An underwater vehicle for 200 m (2 MPa) needs a float on top that lifts at least 60 N in sea water. 100 a year. Datum: floor, mid-length, centreline; x across, y aft.

Around it:
- side plates' inner faces at x ±188, with handles at mid-length that need finger room;
- deck top at z 174, and a hull under the middle up to z 234, y −91 to 201;
- four posts at x ±48, y ±180: shoulder at z 238, then 16 mm across up to z 281, where M8 bolts with 24 mm washers hold two of them;
- four upright thruster ducts, 85 mm across, at x ±130, y ±149, drawing water from above at z 257, each held from the side plate by a foot and a bracket, up to 34 mm wide along y and as high as the duct;
- a camera pod, 144 mm wide, sweeping 54 mm round y −287, z 215, with its yoke and servo within x ±122 up to z 229;
- a tether bracket at y 300, z 218 high in the middle.

Top at most z 300, ends within y ±350. Trapped air must escape.

Rigid closed-cell foam of 290 kg/m³ crushes at about 7 MPa, against 2 MPa here. About 9.5 litres of it lift 9.5 × (1.025 − 0.29) × 9.81 = 68 N. It is poured into a two-part mould and sealed with paint, so everything draws vertically: 1° of draft on the outside and the wells, 3.5° on the underside.

The roof lies at z 238, 4 mm over the hull, and the top at z 288. Wells of 114 mm leave about 14 mm round each duct and open through the sides. Scallops at mid-length give fingers 23 mm behind the handles.

Recesses at bow and stern clear the camera and the tether, and a pocket on each side of the bow clears yoke and servo. Post holes are just under 20 mm at the top and leave 1 mm round the posts, since deck and foam grow differently. The 27 mm bolt seats lie level with the posts' tops. The draft narrows them to 26.7 mm at the floor, which leaves the 24 mm washers 1.3 mm a side, so the two bolted posts can use their 1 mm; seats of 25 mm would leave the washers only 0.3 mm. Three holes through the middle let air out; six blind 7 mm holes are also moulded in.

The model, in CadQuery:

```python
"""Float."""

import math
import cadquery as cq

PLATE = 12
INSIDE = 188  # half the width between the side plates
DECK_Z = 162
DECK_TOP = DECK_Z + PLATE
FOOT = 53
BRACKET_T = 4.76
FLOAT_TOP = 288
FLOAT_SIDE = 185
FLOAT_ROOF = 238  # underside over the hull
FLOAT_ROOF_Y = 208
FLOAT_STERN_Z = 208  # underside of the stern lobes
FLOAT_ROWS = [(-327, DECK_TOP, 163, -315, DECK_TOP), (-327, 200, 163, -315, 200), (-327, 260, 163, -315, 238), (-298, FLOAT_TOP, 112, -294, 248),
              (-226, FLOAT_TOP, 112, -226, 248), (290, FLOAT_TOP, 112, 250, 248), (316, FLOAT_TOP, 112, 290, 248), (334, 272, 150, 314, 236),
              (334, 244, 150, 314, 218), (334, DECK_TOP, 150, 314, DECK_TOP)]
BOW_RECESS = [(88, -340, 0), (70, -224, 20)]
STERN_RECESS = [(68, 220, 30), (96, 345, 0)]
FLOAT_DRAFT, UNDERSIDE_DRAFT, FLOAT_WAIST = 1, 3.5, 248  # the outer sizes hold at the waist's height
RECESS_R, LOBE_R, WELL_R, SCALLOP_EDGE_R = 12, 5, 3, 6
WELL_X, WELL_Y, WELL_D, WELL_MOUTH = INSIDE - BRACKET_T - FOOT, 149, 114, 46
SCALLOP_X, SCALLOP_R = 165, 130
SERVO_POCKET = (133, -313, -239, 233, 12)  # x of its end, y from and to, z of its roof, corner radius
FLOAT_VENTS = [(0, 36), (-57, 24), (57, 24)]
FLOAT_MOUNTS = [(-100, 0), (100, 0), (-50, -100), (50, -100), (-50, 100), (50, 100)]
FLOAT_MOUNT_D, FLOAT_MOUNT_DEPTH = 7, 25
POST_X = 48
POST_Y = 180
SLEEVE_HOLE = 20  # at its mouth; the draft leaves 1 of play round the post's upper part, for the deck grows more than the foam
BOLT_SEAT_D = 27  # at its floor a washer of 24 still has more play than its post
BOLT_SEAT_Z = FLOAT_TOP - 7
SIGNS = (-1, 1)


def polar(r, angle):
    return r * math.cos(math.radians(angle)), r * math.sin(math.radians(angle))


def flipped(points, x=-1, y=1):
    return [(x * p[0], y * p[1], *p[2:]) for p in points]


def both_sides(half):
    return half + flipped(half)[::-1]


def rounded(points):
    """A polygon whose corners have the radii given with them."""
    corners = [p[:2] for p in points]
    outline = cq.Sketch().polygon(corners + corners[:1])
    for x, y, r in points:
        if r:
            outline = outline.reset().vertices(cq.selectors.NearestToPointSelector((x, y, 0))).fillet(r)
    return outline.reset()


def grid(size, y=0):
    return [(sx * size[0] / 2, y + sy * size[1] / 2) for sx in SIGNS for sy in SIGNS]


CORNERS = [(-1, -1), (1, -1), (-1, 1), (1, 1)]
POSTS = grid((2 * POST_X, 2 * POST_Y))


def flare(z):
    return (FLOAT_WAIST - z) * math.tan(math.radians(FLOAT_DRAFT))


def curve(points):
    return cq.Edge.makeLine(*points) if len(points) == 2 else cq.Edge.makeBezier(points)


def patch(net):
    """The surface over two or more rows of control points."""
    if len(net) == 2:
        return cq.Face.makeRuledSurface(curve(net[0]), curve(net[1]))
    steps = [i / 40 for i in range(41)]
    columns = [curve(list(column)).positions(steps, mode="parameter") for column in zip(*net)]
    points = [curve(list(row)).positions(steps, mode="parameter") for row in zip(*columns)]
    return cq.Face.makeSplineApprox(points, tol=1e-3, minDeg=3, maxDeg=8)


def float_skin():
    """The float's outer body: a crown that droops at the bow, and a shoulder on each side that narrows toward the ends."""
    full = 0.55

    def shoulder(row, s):
        y, z, x, side_y, side_z = row
        net = [(x, y, z), (x + full * (FLOAT_SIDE - x), y, z), (FLOAT_SIDE, side_y + full * (y - side_y), side_z + full * (z - side_z)), (FLOAT_SIDE, side_y, side_z)]
        return [cq.Vector(s * (u + flare(w)), v + flare(w) * math.copysign(1, v), w) for u, v, w in net]

    spans = [FLOAT_ROWS[a:b] for a, b in ((0, 2), (1, 5), (4, 6), (5, 9), (8, 10))]
    faces = []
    for span in spans:
        left, right = [[shoulder(row, s)[0] for row in span] for s in SIGNS]
        if len(span) == 2:
            faces.append(cq.Face.makeFromWires(cq.Wire.makePolygon(left + right[::-1], close=True)))
        else:
            faces.append(cq.Face.makeRuledSurface(curve(left), curve(right)))
        faces += [patch([shoulder(row, s) for row in span]) for s in SIGNS]
    for s in SIGNS:
        runs = [[shoulder(row, s)[-1] for row in span] for span in (*spans, [FLOAT_ROWS[-1], FLOAT_ROWS[0]])]
        faces.append(cq.Face.makeFromWires(cq.Wire.assembleEdges([curve(run) for run in runs])))
    bottom = [e for f in faces for e in f.Edges() if e.Center().z < DECK_TOP + 0.01]
    faces.append(cq.Face.makeFromWires(cq.Wire.assembleEdges(bottom)))
    # sewn at a small scale, where the fixed sewing tolerance of 1e-6 spans seams of up to 0.005
    shrink = 5000
    skin = cq.Shell.makeShell([f.scale(1 / shrink) for f in faces])
    return cq.Solid.makeSolid(skin.Shells()[0].scale(shrink))


def drafted(outline, z0, z1, draft=FLOAT_DRAFT):
    """Prisms that narrow by the draft on their way from z0 to z1."""
    return cq.Workplane("XY", origin=(0, 0, z0)).placeSketch(outline).extrude(z1 - z0, taper=draft)


def hull_room():
    """What the underside leaves free, over the hull and under the stern."""
    floor, far, lean = DECK_TOP - 30, 400, math.tan(math.radians(UNDERSIDE_DRAFT))
    steps = [(-FLOAT_ROOF_Y - lean * (FLOAT_ROOF - floor), floor), (-FLOAT_ROOF_Y, FLOAT_ROOF), (FLOAT_ROOF_Y, FLOAT_ROOF),
             (FLOAT_ROOF_Y + lean * (FLOAT_ROOF - FLOAT_STERN_Z), FLOAT_STERN_Z), (far, FLOAT_STERN_Z), (far, floor)]
    return cq.Workplane("YZ").polyline(steps).close().extrude(far, both=True)


def servo_room():
    x, y0, y1, roof, r = SERVO_POCKET
    return drafted(rounded(both_sides([(x, y0, r), (x, y1, r)])), DECK_TOP - 30, roof, UNDERSIDE_DRAFT)


def sink(body, outline, floor=DECK_TOP - 2, rim_r=0):
    """Cut the outline down to the floor and round the rim where it breaks through the skin."""
    tool = drafted(outline, FLOAT_TOP + 2, floor)
    sunk = body.cut(tool)
    if not rim_r:
        return sunk
    old = cq.Compound.makeCompound(body.edges().vals() + tool.edges().vals())

    def on_rim(e):
        # off the middle, where a seam of the tool may cross the rim
        spot = cq.Vertex.makeVertex(*e.positionAt(0.4).toTuple())
        return e.BoundingBox().zmax > floor + 3 and spot.distance(old) > 0.01

    return sunk.edges().filter(on_rim).fillet(rim_r)


foam = cq.Workplane(obj=float_skin())
recesses = rounded(both_sides(BOW_RECESS))
for recess in rounded(both_sides(STERN_RECESS)):
    recesses = recesses.face(recess.outerWire())
foam = sink(foam, recesses, rim_r=RECESS_R)
foam = foam.cut(hull_room())
foam = foam.faces("<Z").edges().filter(lambda e: e.Center().y < -FLOAT_ROOF_Y - LOBE_R).fillet(LOBE_R)

# Wells: round, drawn out to a point so that they open through the side
u, v = polar(WELL_D / 2, WELL_MOUTH)
mouth = [(WELL_X + u, WELL_Y + v), (WELL_X + (WELL_D / 2) ** 2 / u, WELL_Y), (WELL_X + u, WELL_Y - v), (WELL_X - WELL_D / 2, WELL_Y)]
wells = cq.Sketch()
for sx, sy in CORNERS:
    start, tip, end, back = flipped(mouth, sx, sy)
    wells = wells.face(cq.Workplane("XY").moveTo(*start).lineTo(*tip).lineTo(*end).threePointArc(back, start).close().val())
foam = sink(foam, wells, FLOAT_ROOF - 2, WELL_R)

# Room for the fingers behind each handle
scallops = cq.Sketch().push([(s * (SCALLOP_X + SCALLOP_R), 0) for s in SIGNS]).circle(SCALLOP_R)
foam = sink(foam, scallops, FLOAT_ROOF - 2, SCALLOP_EDGE_R)
foam = foam.cut(servo_room())

holes = cq.Sketch().push(POSTS).circle(SLEEVE_HOLE / 2)
for x, d in FLOAT_VENTS:
    holes = holes.reset().push([(x, 0)]).circle(d / 2)
foam = sink(foam, holes, FLOAT_ROOF - 2)
for spots, d, floor in ((POSTS, BOLT_SEAT_D, BOLT_SEAT_Z), (FLOAT_MOUNTS, FLOAT_MOUNT_D, FLOAT_TOP - FLOAT_MOUNT_DEPTH)):
    foam = sink(foam, cq.Sketch().push(spots).circle(d / 2), floor)

result = foam
```
